This fixed shell carries the turntable of a small indoor robot arm and covers its turning servo; 100 are needed a year. From the turning axis at table level, an acetal ring of radii 36.7 to 44 mm lies on it at z 51 and presses with 7 N, a centring collar of radius 36.5 dips inside to z 48.6, two rotating keepers hook underneath to radius 40 (z 45.8 to 47.8, 3 N upward), and a skirt of inner radius 47 hangs outside to z 29. From below comes a floor 64.6 square and 4.4 thick, centred at x -4.5, with 47 wide lugs through both y sides, screws at x -31.5 and 22.5, y ±27, and servo supports 54.6 x 23.6, centred at x -10.25, up to z 30.6; a controller box abuts at x 30.2, with tongues 9 x 3 at y ±15 and leads crossing at y -20 to -10, z 14 to 22.

The shell has to be a flat bearing above and an open box below. I print it in PLA with the flange on the bed, so the upper sliding face is as flat as the bed and the lower one is an open top face.

The flange is 3 mm thick, from radius 37 to 44. Its underside at z 48 leaves the keepers 0.2 mm of play, and its bore clears the collar by 0.5 mm. Below it the wall flares at 45° to a 69 mm square, which needs no support and stays clear of the skirt.

Walls are 2 mm. The servo supports reach 0.55 mm past the inner face of the front wall, so a channel in that wall passes them and leaves 1.25 mm there, thinning to 0.25 mm at the very foot, where the outer edge is chamfered by 1 mm. Columns in the four corners take the floor's screws in 2.3 mm pilots, 10 mm deep. Notches at the foot pass the lugs and tongues, and a gate 21 x 12 mm with bevelled lower corners, which print last, passes the leads.

The part in FreeCAD (millimetres):

```python
"""Base. The shell, open below. Origin: on the turntable's axis, at table level."""

import FreeCAD as App
import Part
from FreeCAD import Vector

FIT = 0.2                        # play a side between printed pieces
LEAD_IN = 0.5
BIG_PILOT = 2.3
SERVO_OFFSET = 10.25
SKIRT_Z = 29
CUP_TOP = 55
CUP_T = 3
CUP_UNDER = CUP_TOP - CUP_T
RING_R, RING_BORE_R, RING_T, RING_WALL = 44, 37, 3, 3
THRUST_T = 1
RING_TOP = CUP_UNDER - THRUST_T
KEEPER_T = 2
KEEPER_TOP = RING_TOP - RING_T - FIT
BASE_W = 69
BASE_ROUND = 7
WALL = 2
BASE_X = -4.5                    # the servo lies lengthwise, so the base's middle is ahead of its shaft
BASE_REAR = BASE_X + BASE_W / 2
FLARE_TOP = KEEPER_TOP - KEEPER_T - 0.8
PEDESTAL_L = 54.6
PEDESTAL_W = 23.6
FLOOR_SCREWS, COLUMN = [(BASE_X + i * 27, j * 27) for i in (-1, 1) for j in (-1, 1)], 9.5
STRAP_LUG = 47
STRAP_REACH = 46
FOOT_T = 4.4
TONGUE_W, TONGUE_T, TONGUE_SCREWS = 9, 3, [(22, -15), (22, 15)]  # tongues and screws tie the box to the base
GATE_Y, GATE_W, GATE_Z, GATE_H = -15, 21, 13, 12                 # openings for the leads


def block(x, y, length, width, height, radius=0):
    """A box standing on z = 0, centred on x, y, with its upright edges rounded."""
    box = Part.makeBox(length, width, height, Vector(x - length / 2, y - width / 2, 0))
    if radius:
        upright = [e for e in box.Edges if abs(e.CenterOfMass.z - height / 2) < 1e-6]
        box = box.makeFillet(radius, upright)
    return box


def turned(points):
    """The profile of (radius, z) points, revolved about the z axis."""
    corners = [Vector(r, 0, z) for r, z in points]
    face = Part.Face(Part.makePolygon(corners + corners[:1]))
    return face.revolve(Vector(0, 0, 0), Vector(0, 0, 1), 360)


def lead_gate(roof):
    """roof: -1 or 0, the upper or the lower edge, whichever is printed last and has to bridge."""
    left, right = GATE_Y - GATE_W / 2, GATE_Y + GATE_W / 2
    if roof == 0:
        sill, bridge, slope = GATE_Z + GATE_H, GATE_Z, 5.5
    else:
        sill, bridge, slope = GATE_Z, GATE_Z + GATE_H, -5.5
    points = [(left, sill), (right, sill), (right, bridge + slope), (right - 5.5, bridge),
              (left + 5.5, bridge), (left, bridge + slope)]
    corners = [Vector(0, y, z) for y, z in points]
    return Part.Face(Part.makePolygon(corners + corners[:1]))


inner, neck = BASE_W - 2 * WALL, RING_R - RING_WALL
flare = RING_R - BASE_REAR + 1

foot = block(BASE_X, 0, inner, inner, FOOT_T, BASE_ROUND - WALL)
# Columns in the corners take the floor's screws, and a channel in the front wall passes the servo's flange
columns = [block(BASE_X + i * inner / 2, j * inner / 2, 2 * COLUMN, 2 * COLUMN, FLARE_TOP, 4)
           for i in (-1, 1) for j in (-1, 1)]
room = block(BASE_X, 0, inner, inner, FLARE_TOP).cut(columns)
room = room.fuse(block(-SERVO_OFFSET, 0, PEDESTAL_L + 2 * FIT, PEDESTAL_W + 2 * FIT, FLARE_TOP)).removeSplitter()
room = room.common(Part.makeCylinder(neck - FIT, FLARE_TOP))
under = RING_TOP - RING_T
bore = turned([(0, FLARE_TOP - flare), (neck - flare, FLARE_TOP - flare), (neck, FLARE_TOP), (neck, under), (RING_BORE_R, under),
               (RING_BORE_R, RING_TOP - LEAD_IN), (RING_BORE_R + LEAD_IN, RING_TOP), (0, RING_TOP)])
cavity = foot.fuse(room).fuse(bore).removeSplitter()

base = block(BASE_X, 0, BASE_W, BASE_W, FLARE_TOP + 1, BASE_ROUND)
base = base.makeChamfer(1, [e for e in base.Edges if abs(e.CenterOfMass.z) < 1e-6])
# Under the skirt the corners are drawn in, and the wall flares at 45 degrees to the flange
ring = turned([(0, FLARE_TOP - flare), (RING_R - flare, FLARE_TOP - flare), (RING_R + 8, FLARE_TOP + 8), (0, FLARE_TOP + 8)])
outline = turned([(0, -1), (RING_R + 8, -1), (RING_R + 8, SKIRT_Z - 8), (RING_R, SKIRT_Z),
                  (RING_R, RING_TOP - LEAD_IN), (RING_R - LEAD_IN, RING_TOP), (0, RING_TOP)])
base = base.fuse(ring).common(outline)
base = base.cut(cavity)
base = base.cut([Part.makeCylinder(BIG_PILOT / 2, FOOT_T + 10, Vector(x, y, 0)) for x, y in FLOOR_SCREWS])
# Notches for the strap lugs, and for the box's tongues
base = base.cut(block(BASE_X, 0, STRAP_LUG + 2 * FIT, 2 * STRAP_REACH, FOOT_T))
base = base.cut([block(BASE_REAR, y, 3 * WALL, TONGUE_W + 2 * FIT, TONGUE_T + FIT) for _, y in TONGUE_SCREWS])
gate = lead_gate(0).translated(Vector(BASE_REAR - WALL - 1, 0, 0))
base = base.cut(gate.extrude(Vector(WALL + 2, 0, 0)))

result = base.removeSplitter()
Part.show(result)
```
